Holds the two end-of-travel bumpers of a prosthetic knee. Datum: knee axis; x forward, y up, z along the axis; angles from x over y.
- Between two shin legs: edges x ±14, inner faces z ±21.8, each with an M5 countersunk hole at (0, −41).
- A drum turns above: radius 32 behind, 34 in front, with a lug to radius 38.
- Bumpers: 6.5 x 34 x 8 mm, square-ended. Leg straight, the lug's face stands at 290° and presses with 3.7 kN, backward and down. At 120° of bend a drum flank presses at (−15, −33) with 7.3 kN, forward and down at 60° below horizontal.
- A knee pad is bonded in front, on the plane through (26, −14) and (34, −37).
- A circuit board lies below, top at y −58.4. Its antenna, at mid-width, needs open space.
- Must come off downward for new bumpers. Splashed by rain.
- 1,500 a year.

Both stop forces end in the legs, so I let ears carry what they can and leave the rest to two M5 screws. The piece is milled from 7075-T6.

Straight, 3.5 kN pushes backward onto the front ears, which are 6 mm high and 11 mm long: about 26 MPa. Bent, 6.3 kN acts downward, or 3.15 kN a screw and some 220 MPa in shear. The full 7.3 kN also passes about 9 mm behind the screws and tries to turn the bridge. Rear ears reaching 14.5 mm below the screws hold it, with at least 2.3 kN each. Two 6 mm cheeks carry them, and the middle stays open for the antenna.

The bumpers stand 2 mm and 1 mm out of their pockets, so rubber meets the drum before metal does. The pockets are 39 mm long, so their R2.2 corners clear the bumpers' square ends. A lip at the back sheds water.

CAD program (FreeCAD, mm):

```python
"""Stop bridge."""

import math
import FreeCAD as App
import Part
from FreeCAD import Vector

FULL_FLEXION = 120
PITCH = {2.5: 0.45, 3: 0.5, 4: 0.7, 5: 0.8, 6: 1, 8: 1.25}
TAP_DRILL = {2.5: 2.05, 3: 2.5, 4: 3.3, 5: 4.2, 6: 5, 8: 6.8}
SLIP = 0.02
BOSS_HALF = 21
STOP_ANGLE = 290
STOP_W = 34
MOUNT_IN = 21.8
LEG_W = 28
BRIDGE_SCREW = (0, -41)
BUMPER = (6.5, STOP_W, 8)
BUMPER_POCKET_L = 39
BUMPER_CORNER = 2.2
BUMPER_Y = 26
EXTENSION_GIVE, FLEXION_GIVE = 2, 1  # how far a bumper stands out of the metal; toe-off takes 0.7 of the 2
BRIDGE_TOOTH_R, BRIDGE_LAND, BRIDGE_BOTTOM, BRIDGE_BLEND, BRIDGE_TAP = 32.5, 6, -48, 6.5, 13
CHEEK_X, CHEEK_BOTTOM, CHEEK_T = (-18, -10), -55.5, 6
BRIDGE_EARS = [(22, (BRIDGE_BOTTOM, -37), 6), (CHEEK_X[0], (CHEEK_BOTTOM, -42), 3)]  # outer x, bottom and top, and height of each
DRIP_LIP = [(-21.6, BRIDGE_BOTTOM), (-22.5, -46.6), (-18, -42.5)]  # leads water off the drum, out at the back
PAD_BACK = [(26, -14), (34, -37)]


def polar(r, angle):
    return (r * math.cos(math.radians(angle)), r * math.sin(math.radians(angle)))


def turned_by(angle, *points):
    c, s = polar(1, angle)
    return [Vector(x * c - y * s, x * s + y * c, 0) for x, y in points]


def drum_arc(start, end):
    """The short arc about the drum's axis."""
    middle = (start + end).normalize() * start.Length
    return Part.Arc(start, middle, end).toShape()


def blend(before, corner, after, r):
    """Start, middle and end of the arc that rounds a corner."""
    a, b = (before - corner).normalize(), (after - corner).normalize()
    half = a.getAngle(b) / 2
    reach = r / math.tan(half)
    return corner + a * reach, corner + (a + b).normalize() * (r / math.sin(half) - r), corner + b * reach


def tapped(d, depth, through=False):
    """A tapped hole down from z = 0; a blind one has its tap drill two pitches deeper."""
    core, floor = TAP_DRILL[d] / 2, -depth - 2 * PITCH[d]
    hole = Part.makeCylinder(d / 2, depth, Vector(0, 0, -depth))
    if not through:
        tip = core * math.tan(math.radians(20))
        drill = Part.makeCylinder(core, -floor, Vector(0, 0, floor))
        point = Part.makeCone(0, core, tip, Vector(0, 0, floor - tip))
        hole = hole.multiFuse([drill, point]).removeSplitter()
    return hole


FLEXION_END = FULL_FLEXION + math.degrees(math.asin(FLEXION_GIVE / BUMPER_Y))
LAND_R = BRIDGE_TOOTH_R + BUMPER[0]
BRIDGE_SADDLE_R = math.hypot(LAND_R, BRIDGE_LAND - EXTENSION_GIVE)
POCKET_DEPTH = BUMPER[2] + 1
BUMPER_SEATS = [(STOP_ANGLE, LAND_R - POCKET_DEPTH, -BUMPER[2], BUMPER[2]),
                (FLEXION_END, FLEXION_GIVE - BOSS_HALF - BUMPER[2], BUMPER_Y, BUMPER[0])]  # angle, low x and y before turning, and width


def bridge_outline():
    """A tooth in the drum's relief with a stop face at each end, a saddle under the drum, a face for the knee pad, and the drip lip."""
    (x0, y0), (x1, y1) = PAD_BACK
    lip, corner, land = turned_by(STOP_ANGLE, (math.sqrt(BRIDGE_TOOTH_R**2 - EXTENSION_GIVE**2), -EXTENSION_GIVE), (LAND_R, -EXTENSION_GIVE), (LAND_R, BRIDGE_LAND - EXTENSION_GIVE))
    *face, tooth = turned_by(FLEXION_END, (-BOSS_HALF, BUMPER_Y + BUMPER[0] + 1), (-BOSS_HALF, BUMPER_Y + 1), polar(BRIDGE_TOOTH_R, 140))
    saddle = Vector(*polar(BRIDGE_SADDLE_R, 316), 0)
    pad_top = Vector(x0 + (x1 - x0) * (saddle.y - y0) / (y1 - y0), saddle.y, 0)
    drip = [Vector(x, y, 0) for x, y in DRIP_LIP]
    start, middle, end = blend(drip[1], drip[2], face[0], BRIDGE_BLEND)
    edges = [drum_arc(tooth, lip)]
    edges += Part.makePolygon([lip, corner, land]).Edges
    edges += [drum_arc(land, saddle)]
    edges += Part.makePolygon([saddle, pad_top, Vector(x1, y1, 0), Vector(x1, BRIDGE_BOTTOM, 0), drip[0], drip[1], start]).Edges
    edges += [Part.Arc(start, middle, end).toShape()]
    edges += Part.makePolygon([end, *face, tooth]).Edges
    return Part.Face(Part.Wire(edges))


def bumper_pocket(angle, x, y, width):
    box = Part.makeBox(POCKET_DEPTH, width, BUMPER_POCKET_L, Vector(x, y, -BUMPER_POCKET_L / 2))
    corners = [e for e in box.Edges if abs(e.Length - POCKET_DEPTH) < 1e-6]
    return box.makeFillet(BUMPER_CORNER, corners).rotated(Vector(0, 0, 0), Vector(0, 0, 1), angle)


def cheek_outline():
    """Its front rises at 45 degrees, and blends into the bridge's underside."""
    back, front = CHEEK_X
    root, inside = Vector(front + BRIDGE_BOTTOM - CHEEK_BOTTOM, BRIDGE_BOTTOM, 0), BRIDGE_BOTTOM + 1
    toe, far = Vector(front, CHEEK_BOTTOM, 0), Vector(LEG_W / 2, BRIDGE_BOTTOM, 0)
    start, middle, end = blend(toe, root, far, BRIDGE_BLEND)
    edges = [Part.Arc(start, middle, end).toShape()]
    edges += Part.makePolygon([end, far, Vector(LEG_W / 2, inside, 0), Vector(back, inside, 0), Vector(back, CHEEK_BOTTOM, 0), toe, start]).Edges
    return Part.Face(Part.Wire(edges))


def ear(x, span, height, end):
    edge, (bottom, top) = math.copysign(LEG_W / 2 + SLIP, x), span
    z = MOUNT_IN if end > 0 else -MOUNT_IN - height
    return Part.makeBox(abs(x - edge), top - bottom, height, Vector(min(x, edge), bottom, z))


bridge = bridge_outline().translated(Vector(0, 0, -MOUNT_IN)).extrude(Vector(0, 0, 2 * MOUNT_IN))
added = []
for end in (1, -1):
    added.append(cheek_outline().translated(Vector(0, 0, end * MOUNT_IN)).extrude(Vector(0, 0, -end * CHEEK_T)))
    for x, span, height in BRIDGE_EARS:
        added.append(ear(x, span, height, end))
part = bridge.multiFuse(added).removeSplitter()

for seat in BUMPER_SEATS:
    part = part.cut(bumper_pocket(*seat))

for end, turn in ((1, 0), (-1, 180)):
    place = App.Placement(Vector(*BRIDGE_SCREW, end * MOUNT_IN), App.Rotation(Vector(1, 0, 0), turn))
    part = part.cut(tapped(5, BRIDGE_TAP).transformed(place.toMatrix()))

result = part.removeSplitter()
Part.show(result)
```
